Operators climb onto a tracked crusher over the side of its undercarriage. This is the first foothold, on the outer wall of the track beam.
- The wall is upright. It is flat from 275 to 540 mm above the ground and curves inward above that.
- The next foothold is the top of the track chain, about 970 mm above the ground, so this one should sit as high as the flat wall allows.
- Room for one boot, with space for its toe between rung and wall.
- Load: one person with tools, 1,500 N anywhere on the rung.
- Mud, rain and stones; dirt must fall through.
- It stays on the beam for good.
- Two per machine, 80 a year.

A blank of 5 mm S235 plate, cut out and bent four times into a hat shape, does all of the job but the tread. Its two feet lie flat on the wall and are welded there.

The rung is a strip on edge, 40 mm high. With 1,500 N in the middle of a 275 mm span, the bending stress is 1,500 × 275 / 4 / (5 × 40² / 6) = 77 MPa, even without the tread bar. Laid flat, the same strip would see about 620 MPa and fold.

The legs are 270 mm apart inside, which takes a boot. The feet are 40 mm high; with their top edge at 540 mm, they use the last of the flat wall. The legs are 120 mm high and carry the rung 80 mm above the feet, with its top edge at 620 mm. That is within the 700 mm usual at most for a machine's first step, and leaves 350 mm to the top of the chain. Under the rung the plate is cut away between the legs, so that mud falls out.

On the bare rung the boot would stand on a smooth edge only 5 mm wide, where a ladder rung has at least 20 mm, and could slip off it in the wet. So a 20 mm square bar, 240 mm long, is welded along the wall side of the rung, under the bar and round its ends, flush with the rung's top edge. Together they make a tread 25 mm wide. Two grooves along the bar keep the sole from sliding outwards, which notches across it wouldn't. Seen from above, 35 mm stays open between the bar and the flat wall for mud.

The rung is raised for the toe. Level with the feet, it would leave 60 mm from its outer edge to the wall, where ladders and machine steps leave at least 150 mm, and only the tip of the boot would get a hold. At 620 mm the beam has fallen back by 105 mm, which gives the toe 165 mm. The raised rung stands no further out, so the load on it pulls no harder on the feet.

The step's left and right halves are alike, so the same step fits both sides of the machine, tread up.

The bends have an inside radius of 10 mm, twice the thickness.

CAD program (CadQuery, mm):

```python
"""Track step. The wall is the plane y = 0; z points up, and z = 0 is 520 mm above the ground."""

import cadquery as cq

BEND_RADIUS = 2  # inside, in thicknesses
TRACK_STEP_SECTION = [(-175, 0), (-135, 0), (-135, -55), (135, -55), (135, 0), (175, 0)]
TRACK_STEP_T, TRACK_STEP_LENGTH = 5, 40  # thickness; height of feet and rung
TRACK_STEP_RISE, FOOT_CUT = 80, 20  # of the rung above the feet; width cut off above each foot
TREAD, TREAD_LENGTH = 20, 240  # a square bar
GROOVE_WIDTH, GROOVE_DEPTH = 4, 3

face = TRACK_STEP_SECTION
back = [
    (x + side * TRACK_STEP_T, y - TRACK_STEP_T)
    for (x, y), side in zip(face, (0, -1, -1, 1, 1, 0))
]

inside = [back[1], face[2], face[3], back[4]]
outside = [face[1], back[2], back[3], face[4]]
inside_radius = BEND_RADIUS * TRACK_STEP_T
outside_radius = inside_radius + TRACK_STEP_T

middle, half = TRACK_STEP_RISE / 2, TRACK_STEP_LENGTH / 2

part = (
    cq.Workplane("XY", origin=(0, 0, middle))
    .polyline(face + back[::-1])
    .close()
    .extrude(middle + half, both=True)
)

for corners, radius in ((inside, inside_radius), (outside, outside_radius)):
    for x, y in corners:
        part = part.edges(cq.selectors.NearestToPointSelector((x, y, middle))).fillet(radius)

# The plate is open under the rung, and the feet end where the wall curves away
foot_end = TRACK_STEP_SECTION[-1][0]
for x, z, width in (
    (0, middle - half, TREAD_LENGTH),
    (-foot_end, middle + half, 2 * FOOT_CUT),
    (foot_end, middle + half, 2 * FOOT_CUT),
):
    opening = cq.Workplane("XY", origin=(x, 0, z))
    part = part.cut(opening.box(width, 2 * TRACK_STEP_RISE, TRACK_STEP_RISE))

# Tread bar on the wall side of the rung, flush with its top edge
rung_y = TRACK_STEP_SECTION[2][1]
tread = (
    cq.Workplane("XY", origin=(0, rung_y + TREAD / 2, TRACK_STEP_RISE + half - TREAD / 2))
    .box(TREAD_LENGTH, TREAD, TREAD)
    .faces(">Z")
    .workplane()
    .rarray(1, TREAD / 2, 1, 2)
    .rect(TREAD_LENGTH, GROOVE_WIDTH)
    .cutBlind(-GROOVE_DEPTH)
)
part = part.union(tread)

result = part
```
